Live and neutral reach the board of a server power supply through a two-way plug. Design the socket that the plug enters from above.

The plug is 11.8 × 7.8 and 13 high, with two contacts 7.92 apart for round pins of 1.45. On one long side, in the middle, it has a barb 3.6 wide that stands out 0.5; the barb's holding shoulder is 2.5 above the plug's lower end.

The board is 1.6 thick, with 1.7 mm holes at the same 7.92 spacing.

It carries up to 2.35 A at 100 to 240 V. Live and neutral keep 2.5 mm apart. The plug must not work loose, yet a hand must be able to grip it. The plastic must not feed a flame. Each supply has one, so 50,000 a year.

A catalogue VH wafer rated 250 V and 10 A covers the duty, moulded in flame-retardant PA6. At 7.92 spacing the 1.45 pins have 6.5 mm between them, well over the 2.5 asked.

The shroud is 13.5 × 9.6 outside, with a pocket of 12.0 × 8.0 that gives the plug 0.1 a side. Its walls are about 0.8 thick, so the long one can spring as the barb passes. The plug rests on a floor 2 thick.

A window 4 wide in that wall reaches up to 4.6 above the board. The barb's shoulder comes to 4.5, so it snaps in with 0.1 to spare and holds against a pull on the wires.

The shroud ends at 12.5 and the seated plug at 15, so 2.5 mm stands out to grip. The pins stop at 11.5, inside the shroud.

CAD program (FreeCAD, mm):

```python
"""Mains header. Shrouded two-way header, with a window for its plug's barb."""

import FreeCAD as App
import Part
from FreeCAD import Vector

BOARD_T = 1.6
WIRE_PLUGS = {"mains": (11.8, 7.8, 13)}  # VH housing: width, thickness, height
LEADS = {"mains": (1.45, [(-3.96, 0), (3.96, 0)])}
LEAD_L = BOARD_T + 1.2


def leads(kind, top=0.5):
    d, places = LEADS[kind]
    return [Part.makeCylinder(d / 2, LEAD_L + top, Vector(x, y, -LEAD_L)) for x, y in places]


kind = "mains"

width, thick, height = WIRE_PLUGS[kind]
cavity = Part.makeBox(width + 0.2, thick + 0.2, height, Vector(-(width + 0.2) / 2, -(thick + 0.2) / 2, 2))
window = Part.makeBox(4, thick, 2.6, Vector(-2, 0, 2))
header = (
    Part.makeBox(width + 1.7, thick + 1.8, height - 0.5, Vector(-(width + 1.7) / 2, -(thick + 1.8) / 2, 0))
    .cut(cavity)
    .cut(window)
    .multiFuse(leads(kind, height - 1.5))
    .removeSplitter()
)

result = header
Part.show(result)
```
